At the end of an underwater arm sits a dry box that carries the tool and lets the cables in. On one face it takes the last joint's ring, with a 200 mm spigot and eight M6 screws on a 246 mm circle. The opposite face is the tool flange to ISO 9409-1-100-6-M8, with a 63 mm pilot. Two further opposite sides have round service covers, 272 mm across with 228.6 mm spigots and eight M6 screws on a 252 mm circle, so that a fitter can reach the plugs with both hands. A flat panel with connectors closes one of the remaining sides; it covers the whole side, and has an O-ring under it and sixteen M5 screws, evenly spaced 9 mm from its edges. The payload leaves room for 340 mm each way. The tool brings 1,100 N and 270 N m. Air inside is up to 0.42 bar above the water, and leak tests load the walls with 1 bar inwards. One a year is built.

Five of the six sides have a sealed opening or a precise face, and they must be square to each other. For a single box I mill it from one billet of 6061-T6. A welded box would need a leak-tight seam on every edge, and machining after it had warped.

The covers set the size: 272 mm discs fit on sides of 298 x 292 mm with at least 10 mm to spare, and the box is 288 mm deep between them.

It is hollowed from the panel's side, with corners of 42 mm radius. The walls are 17 mm thick because their rim has to hold M5 threads and an O-ring groove side by side. That also gives the tool's M8 threads 10 mm of depth without breaking through; 270 N m pulls on them with 2 x 270 / (6 x 0.05) = 1.8 kN at most.

Nothing is screwed to the wall opposite the panel, so it is 8 mm. It shares the tool's load, but even the whole 1,100 N would shear it with only 1,100 / (254 x 8) = 0.5 MPa. Under 1 bar it sees about 0.31 x 0.1 x 254² / 8² = 31 MPa.

The part in CadQuery (millimetres):

```python
"""Head."""

import math
import cadquery as cq

EDGE = 0.5  # lead-in on turned edges, and the break on cut edges that a hand meets
SEAL_LEAD, LEAD_MILLED = 0.9, 30  # at each bore that an O-ring enters, standing 0.5 proud: the cone's width, and its angle to the axis
PITCHES = {5: 0.8, 6: 1, 8: 1.25}
DRILL_POINT = 118
PILOT_R = 100
CHEEK_BEARING = (228.6, 247.65, 9.525)
COVER_R = CHEEK_BEARING[0] / 2
FACE_GLAND_W = 2.7
FACE_GLAND_DEPTH = 1.5
HEAD_X, HEAD_Y, HEAD_Z, HEAD_EDGE = 298, 288, 292, 1.5
HEAD_WALL, HEAD_CORNER, HEAD_END_WALL = 17, 42, 8
HEAD_RING_BOLT_R = 123
HEAD_COVER_BOLT_R = 126
PANEL_MARGIN = 9
PANEL_BOLTS = 5
PANEL_SEAL_MARGIN = 14
TOOL_BOLT_R, TOOL_BOLTS, TOOL_PILOT, TOOL_PILOT_L, TOOL_DOWEL = 50, 6, 63, 6, 8  # ISO 9409-1-100-6-M8, on the face that looks away from the arm


def tan(degrees):
    return math.tan(math.radians(degrees))


def turned(outline):
    """A turned piece from the corners (r, z) of its half section."""
    return cq.Workplane("XZ").polyline(outline).close().revolve(360, (0, 0, 0), (0, 1, 0)).val()


def sealed_bore(r, depth):
    """A bore with an O-ring's lead-in."""
    return turned([(0, 0), (r + SEAL_LEAD, 0), (r, -SEAL_LEAD / tan(LEAD_MILLED)), (r, -depth), (0, -depth)])


def blind_hole(d, depth, pilot, deep):
    """A hole with the drilled pilot hole below it; deep is the pilot's full depth."""
    return turned([
        (0, 0), (d / 2, 0), (d / 2, -depth), (pilot / 2, -depth), (pilot / 2, -deep),
        (0, -deep - pilot / 2 / tan(DRILL_POINT / 2)),
    ])


def tapped(m, depth):
    return blind_hole(m, depth, round(m - PITCHES[m] + 0.001, 1), depth + 2 * PITCHES[m])


def dowelled(d, depth):
    return blind_hole(d, depth, math.floor(10 * d - 1) / 10, depth + 0.7)


def place(room, places):
    """Puts the hole at each place, where z points out of the face."""
    return places.eachpoint(lambda at: room.moved(at), useLocalCoordinates=True)


def head_opening(margin, depth):
    outline = (
        cq.Sketch()
        .rect(HEAD_Y - 2 * margin, HEAD_Z - 2 * margin)
        .vertices()
        .fillet(HEAD_CORNER + HEAD_WALL - margin)
    )
    return cq.Workplane("YZ", origin=(-HEAD_X / 2, 0, 0)).placeSketch(outline).extrude(depth)


HEAD_SIDE_AT = [cq.Plane((0, side * HEAD_Y / 2, 0), (1, 0, 0), (0, side, 0)) for side in (-1, 1)]
PANEL_AT = cq.Plane((-HEAD_X / 2, 0, 0), (0, -1, 0), (-1, 0, 0))  # x along the head's -y, y along its z
RING_AT = cq.Plane((0, 0, -HEAD_Z / 2), (1, 0, 0), (0, 0, -1))
TOOL_AT = cq.Plane((0, 0, HEAD_Z / 2), (1, 0, 0), (0, 0, 1))
PANEL_STEPS = [k / (PANEL_BOLTS - 1) - 0.5 for k in range(PANEL_BOLTS)]
PANEL_BOLT_AT = [
    (u * (HEAD_Y - 2 * PANEL_MARGIN), v * (HEAD_Z - 2 * PANEL_MARGIN))
    for u in PANEL_STEPS
    for v in PANEL_STEPS
    if max(abs(u), abs(v)) == 0.5
]

head = (
    cq.Workplane("XY")
    .box(HEAD_X, HEAD_Y, HEAD_Z)
    .faces("|Y")
    .edges()
    .chamfer(HEAD_EDGE)
    .edges("|Y")
    .chamfer(EDGE)
)
head = head.cut(head_opening(HEAD_WALL, HEAD_X - HEAD_END_WALL))
gland = head_opening(PANEL_SEAL_MARGIN - FACE_GLAND_W / 2, FACE_GLAND_DEPTH).cut(
    head_opening(PANEL_SEAL_MARGIN + FACE_GLAND_W / 2, FACE_GLAND_DEPTH)
)
head = head.cut(gland)

# bores and bolts of the two sides
for side in HEAD_SIDE_AT:
    head = head.cut(place(sealed_bore(COVER_R, HEAD_Y / 2), cq.Workplane(side).pushPoints([(0, 0)])))
    head = head.cut(place(tapped(6, 11.5), cq.Workplane(side).polarArray(HEAD_COVER_BOLT_R, 22.5, 360, 8)))

# bore and bolts of the ring
head = head.cut(place(sealed_bore(PILOT_R, HEAD_Z / 2), cq.Workplane(RING_AT).pushPoints([(0, 0)])))
head = head.cut(place(tapped(6, 11.5), cq.Workplane(RING_AT).polarArray(HEAD_RING_BOLT_R, 22.5, 360, 8)))

# panel bolts
head = head.cut(place(tapped(5, 9.5), cq.Workplane(PANEL_AT).pushPoints(PANEL_BOLT_AT)))

# tool flange
tool_pilot = turned([
    (0, 0), (TOOL_PILOT / 2 + EDGE, 0), (TOOL_PILOT / 2, -EDGE),
    (TOOL_PILOT / 2, -TOOL_PILOT_L), (0, -TOOL_PILOT_L),
])
head = head.cut(place(tool_pilot, cq.Workplane(TOOL_AT).pushPoints([(0, 0)])))
head = head.cut(place(tapped(8, 10), cq.Workplane(TOOL_AT).polarArray(TOOL_BOLT_R, 180 / TOOL_BOLTS, 360, TOOL_BOLTS)))
head = head.cut(place(dowelled(TOOL_DOWEL, TOOL_DOWEL), cq.Workplane(TOOL_AT).pushPoints([(TOOL_BOLT_R, 0)])))

result = head
```
